A drone arm folds down about a level axis. Design the catch that holds it up without shake and that a finger can release from above or below the body. Datum: the fold axis, x outwards, z up.

- The catch slides along x in a channel 21 wide, with side grooves 4 high and 2 deep, centred at z 6.5.
- A rear wall has its front face at x -49. A 6 mm coil spring starts at x -51, z 6.5, and is 21 long when shut. An M3 stop screw runs through it, with its tip at x -24.
- The open arm's two tails end at x -15.6. Their tops rise outwards at 7 degrees, from z 0.8 there, and they span 10 to 18.9 across.
- Decks lie at z -19.5 to -17.5 and 25.5 to 27.5, with slots 7.6 wide from x -31.5 to -19.5.

The travel is 6 mm. Arm and motor press up with 260 N at rest; thrust does not load the catch. Lifting the arm must snap it in. 1200 a year, used outdoors.

The 7 degree tails invite a wedge, so the head's underside has the same slope. It laps the tails by 4.6 mm, and 6 mm of travel clears them. The load cannot drive it back as long as the friction at the wedge and in the grooves adds up to more than tan 7 = 0.12.

Two wings, 22 long and 24.6 across, run in the grooves with 0.2 at each side. They carry the 260 N at about 3 MPa on average, and more at their front ends, since the tails press ahead of them. Their tops sit only 0.03 under the groove roofs, so little shake comes back there.

A ramp on the head's front lets a lifted arm push the latch back. Behind the head, a 10 mm boss houses the spring in a 6.5 bore and meets the rear wall at full travel. The stop screw threads in beyond the spring.

One hook, 7 x 3, passes through each deck and curls inwards for a finger. The latch is milled in one piece from 7075, whose strength suits the slim hooks, and anodised against weather.

The part in FreeCAD (millimetres):

```python
"""Latch."""

import math
import FreeCAD as App
import Part
from FreeCAD import Vector

M3 = 3
DIHEDRAL = 5
BLOCK_W = 33
CHEEK_T = 6
SHOULDER_R = 1.5
WALL_X = -49
EAR_BACK = -5
TAIL_END = -15.5
TAIL_TOP = 2.5
LATCH_Z, LATCH_TRAVEL, LATCH_PLAY, WEDGE = 6.5, 6, 0.2, 7
LATCH_SETTING = 2  # either way, which takes up 0.25 of tolerance and wear at the tails
LATCH_TAP = 9
GROOVE_Z = LATCH_Z  # the grooves lie level with the spring, and leave a wall over the pivot's bore
GROOVE_H = 4
GROOVE_DEPTH = 2
WING_ROOF_GAP = 0.03  # the arm's weight holds the wings up under the grooves' roofs
HEAD_W, HEAD_TIP, HEAD_LIP_Z, HEAD_RAMP_X, HEAD_TOP, HEAD_BACK, WING_FRONT = 17, -11, 3, -16, 12, -37, -15
HOOK_W, HOOK_T, HOOK_X, HOOK_STRAIGHT, HOOK_R, HOOK_ANGLE, HOOK_ROOT_R = 7, 3, -23.5, 25, 12, 45, 2.5
SPRING_L = 21
SPRING_BORE, SPRING_SEAT, SPRING_BOSS_W = 6.5, 2, 10
CHANNEL_W = BLOCK_W - 2 * CHEEK_T
SPRING_X = WALL_X - SPRING_SEAT


def turned(x, y, angle):
    c, s = math.cos(math.radians(angle)), math.sin(math.radians(angle))
    return (x * c - y * s, x * s + y * c)


def slab(wire, width):
    """An outline in the XZ plane, extruded to both sides of it."""
    face = Part.Face(wire).translated(Vector(0, -width / 2, 0))
    return face.extrude(Vector(0, width, 0))


WEDGE_BACK = TAIL_END - LATCH_SETTING - 1
BOSS_BACK = WALL_X + LATCH_TRAVEL


def wedge_z(x):
    """The top of the open arm's tails."""
    root_x, root_z = turned(EAR_BACK, TAIL_TOP, DIHEDRAL)
    return root_z + (x - root_x) * math.tan(math.radians(WEDGE))


HEAD_BOTTOM = wedge_z(WEDGE_BACK)


def make_head():
    """The underside is a wedge on the tails, which the arm's weight cannot drive back; the ramp lets a lifted arm snap in."""
    corners = [(HEAD_BACK, HEAD_BOTTOM), (WEDGE_BACK, HEAD_BOTTOM), (HEAD_TIP, wedge_z(HEAD_TIP)),
               (HEAD_TIP, HEAD_LIP_Z), (HEAD_RAMP_X, HEAD_TOP), (HEAD_BACK, HEAD_TOP)]
    points = [Vector(x, 0, z) for x, z in corners]
    solid = slab(Part.makePolygon(points + points[:1]), HEAD_W)
    shoulder = Vector(HEAD_RAMP_X, 0, HEAD_TOP)
    return solid.makeFillet(SHOULDER_R, [e for e in solid.Edges if (e.CenterOfMass - shoulder).Length < 1e-4])


def hook_outline(side, root_z):
    """A finger hook that starts inside the head and flares where it leaves it at root_z."""
    def polar(x, z, radius, angle):
        a = math.radians(angle)
        return Vector(x + radius * math.cos(a), 0, z + side * radius * math.sin(a))

    back, front = HOOK_X - HOOK_T / 2, HOOK_X + HOOK_T / 2
    flare_back, flare_front = back - HOOK_ROOT_R, front + HOOK_ROOT_R
    flare_z = root_z + side * HOOK_ROOT_R
    bend_x, bend_z = HOOK_X - HOOK_R, LATCH_Z + side * HOOK_STRAIGHT
    inner, outer = HOOK_R - HOOK_T / 2, HOOK_R + HOOK_T / 2
    tip = polar(bend_x, bend_z, HOOK_R, HOOK_ANGLE)

    start = Vector(flare_front, 0, LATCH_Z)
    end = Vector(flare_back, 0, LATCH_Z)
    front_root, front_flare = Vector(flare_front, 0, root_z), Vector(front, 0, flare_z)
    back_root, back_flare = Vector(flare_back, 0, root_z), Vector(back, 0, flare_z)
    outer_start, outer_end = Vector(front, 0, bend_z), polar(bend_x, bend_z, outer, HOOK_ANGLE)
    inner_start, inner_end = Vector(back, 0, bend_z), polar(bend_x, bend_z, inner, HOOK_ANGLE)

    curves = [
        Part.LineSegment(start, front_root),
        Part.Arc(front_root, polar(flare_front, flare_z, HOOK_ROOT_R, -135), front_flare),
        Part.LineSegment(front_flare, outer_start),
        Part.Arc(outer_start, polar(bend_x, bend_z, outer, HOOK_ANGLE / 2), outer_end),
        Part.Arc(outer_end, polar(tip.x, tip.z, HOOK_T / 2, HOOK_ANGLE + 90), inner_end),
        Part.Arc(inner_end, polar(bend_x, bend_z, inner, HOOK_ANGLE / 2), inner_start),
        Part.LineSegment(inner_start, back_flare),
        Part.Arc(back_flare, polar(flare_back, flare_z, HOOK_ROOT_R, -45), back_root),
        Part.LineSegment(back_root, end),
        Part.LineSegment(end, start),
    ]
    return Part.Wire([c.toShape() for c in curves])


head = make_head()
hooks = [slab(hook_outline(side, root_z), HOOK_W) for side, root_z in ((1, HEAD_TOP), (-1, HEAD_BOTTOM))]
boss = Part.makeBox(WEDGE_BACK - BOSS_BACK, SPRING_BOSS_W, HEAD_TOP - HEAD_BOTTOM,
                    Vector(BOSS_BACK, -SPRING_BOSS_W / 2, HEAD_BOTTOM))

wings_w = CHANNEL_W + 2 * (GROOVE_DEPTH - LATCH_PLAY)
wings_h = GROOVE_H - LATCH_PLAY
wings_top = GROOVE_Z + GROOVE_H / 2 - WING_ROOF_GAP
wings = Part.makeBox(WING_FRONT - HEAD_BACK, wings_w, wings_h,
                     Vector(HEAD_BACK, -wings_w / 2, wings_top - wings_h))

latch = head.multiFuse(hooks + [boss, wings]).removeSplitter()

bore = Part.makeCylinder(SPRING_BORE / 2, SPRING_L, Vector(SPRING_X, 0, LATCH_Z), Vector(1, 0, 0))
tap = Part.makeCylinder(M3 / 2, LATCH_TAP, Vector(SPRING_X + SPRING_L, 0, LATCH_Z), Vector(1, 0, 0))
latch = latch.cut(bore).cut(tap).removeSplitter()

result = latch
Part.show(result)
```
